When the owner carries a robot vacuum's bin to the waste, dirt must not fall back out of the air inlet. A non-return flap is needed on the inside of the bin's door.

- The inlet is an opening 64 mm wide and 12.5 mm high in a flat, upright door.
- Three pegs, 2.9 mm in diameter and 2 mm long, stand on the door's inner face. They are 25 mm apart, the middle one on the inlet's centreline, 4.5 mm above its upper edge.
- Air and dirt enter toward the bin and must open the flap with little loss of suction. It must fall shut when the fan stops.
- The mouth that the door closes leaves room from 20 mm above the inlet's upper edge to 2.5 mm below its lower edge. Beside the inlet it leaves 2.7 mm at the tighter side, level with the lower edge.
- It meets grit, hair and damp dust.

A hinged plate would need a pin, and hair would jam it. A sheet of rubber bends instead and has no joint. I take EPDM 0.5 mm thick: it hangs shut by its own weight, and even 100 Pa on the 64 by 12.5 mm opening gives 0.08 N to swing it.

The flap is 68 mm wide, so it laps the door by 2 mm at each side and stays 0.7 mm clear of the mouth at the tighter one. Below, it laps by 1.8 mm and stays 0.7 mm clear of the mouth's edge. As it lies on the inner face, dirt in the bin presses it against the door, while incoming air lifts it.

Above the inlet it runs 9.5 mm up the door, which gives room for three 3 mm holes over the pegs and for adhesive. The pegs place it squarely by hand.

All of this is a flat outline with round holes, cut in one stroke of a steel-rule die.

The part in OpenSCAD (millimetres):

```openscad
// Inlet flap. z = 0 lies on the door's inner face and y runs down the door: the inlet reaches from y = 40 to 52.5, and the duct that feeds it to 54.

$fn = 96;

eps = 0.01;
DUCT_X = 32;
DUCT_Z = [40, 54];

FLAP_PEGS = [for (x = [-25, 0, 25]) [x, DUCT_Z[0] - 4.5]];
thickness = 0.5;

module rect(x0, x1, y0, y1, r) {
    translate([x0 + r, y0 + r])
        offset(r = r)
            square([x1 - x0 - 2 * r, y1 - y0 - 2 * r]);
}

module outer() {
    rect(-DUCT_X - 2, DUCT_X + 2, FLAP_PEGS[0][1] - 5, DUCT_Z[1] + 0.3, 2);
}

difference() {
    linear_extrude(height = thickness)
        outer();
    for (p = FLAP_PEGS)
        translate([p[0], p[1], -eps])
            cylinder(d = 3, h = thickness + 2 * eps);
}
```
